Two round lamp ports sit in the nose of a small camera drone. This part closes one port and lets the lamp's light out.

Datum: the face on which the port's ring sits, with distances along the port's axis.
- The ring's bore is 7.2 mm across from 2.5 mm behind the datum to 0.2 mm in front of it. It then flares to 9.0 mm at the ring's front edge, 1.2 mm in front.
- A white lamp on a board shines forward from 10.6 mm behind the datum.
- The part must not stand proud of the ring, and must stay in place for good.
- The lamp should not be noticed when it is off.
- Use: outdoors in dry weather, up to 40 °C, with knocks from a carrying case.
- Needed: 120,000 a year.

The part has to pass light, take knocks and hide the lamp, so it is tinted polycarbonate, injection moulded in a polished tool and glued into the ring.

The rim is 7.1 mm across and 1.4 mm high, which leaves 0.05 mm all round to centre it in the 7.2 mm bore. The front is domed and ends 1.0 mm in front of the datum, 0.2 mm below the ring's edge, so the ring takes the scuffs.

The middle is 1.6 mm thick. Behind it a hollow skirt with a 1 mm wall runs back to 2.4 mm, which gives length in the bore without a thick lump that would sink as it cools. The skirt is stepped in by about 0.3 mm from the rim. The gate sits there, so its mark is out of sight and clear of the bore, and the gap also takes spare glue.

The rim alone would slide right through the straight bore, and nothing would set the lens's depth while the glue is wet. In front of the rim a lip therefore widens to 7.74 mm, at the slope of the ring's flare. The lens goes in from the front until the lip rests on the flare, where it overlaps the bore by 0.27 mm all round. The port faces up until the glue has set, so the lens stays seated by its own weight.

CAD program (FreeCAD, mm):

```python
"""Port lens."""

import math
import FreeCAD as App
import Part
from FreeCAD import Vector

PORT_LENS_D = 7.2


def outline(corners):
    """A face through the corners (radius, height, rounding) in the XZ plane."""
    points = [Vector(c[0], 0, c[1]) for c in corners]
    ends = []
    for k, corner in enumerate(corners):
        tip = points[k]
        if len(corner) < 3:
            ends.append((tip, None, tip))
            continue
        come = (tip - points[k - 1]).normalize()
        go = (points[(k + 1) % len(points)] - tip).normalize()
        inward = (go - come).normalize()
        r = corner[2]
        half = come.getAngle(go) / 2
        reach = r * math.tan(half)
        ends.append((tip - come * reach, tip + inward * (r / math.cos(half) - r), tip + go * reach))
    edges = []
    for before, (start, middle, end) in zip(ends[-1:] + ends[:-1], ends):
        edges.append(Part.LineSegment(before[2], start).toShape())
        if middle is not None:
            edges.append(Part.Arc(start, middle, end).toShape())
    return Part.Face(Part.Wire(edges))


def turned(profile):
    """Revolves an outline (radius, height) about the Z axis."""
    return outline(profile).revolve(Vector(0, 0, 0), Vector(0, 0, 1), 360)


r = PORT_LENS_D / 2 - 0.05
# the lip, from 0.2 to 0.5, rests on the ring's flare and sets the depth
lens = turned([(0, -0.6), (r - 1.4, -0.6, 0.5), (r - 1.3, -2.4), (r - 0.3, -2.4), (r - 0.25, -1.5), (r, -1.3), (r, 0.1), (r + 0.05, 0.2), (r + 0.32, 0.5), (r / 2, 1, r * 3.5), (0, 1)])

result = lens
Part.show(result)
```
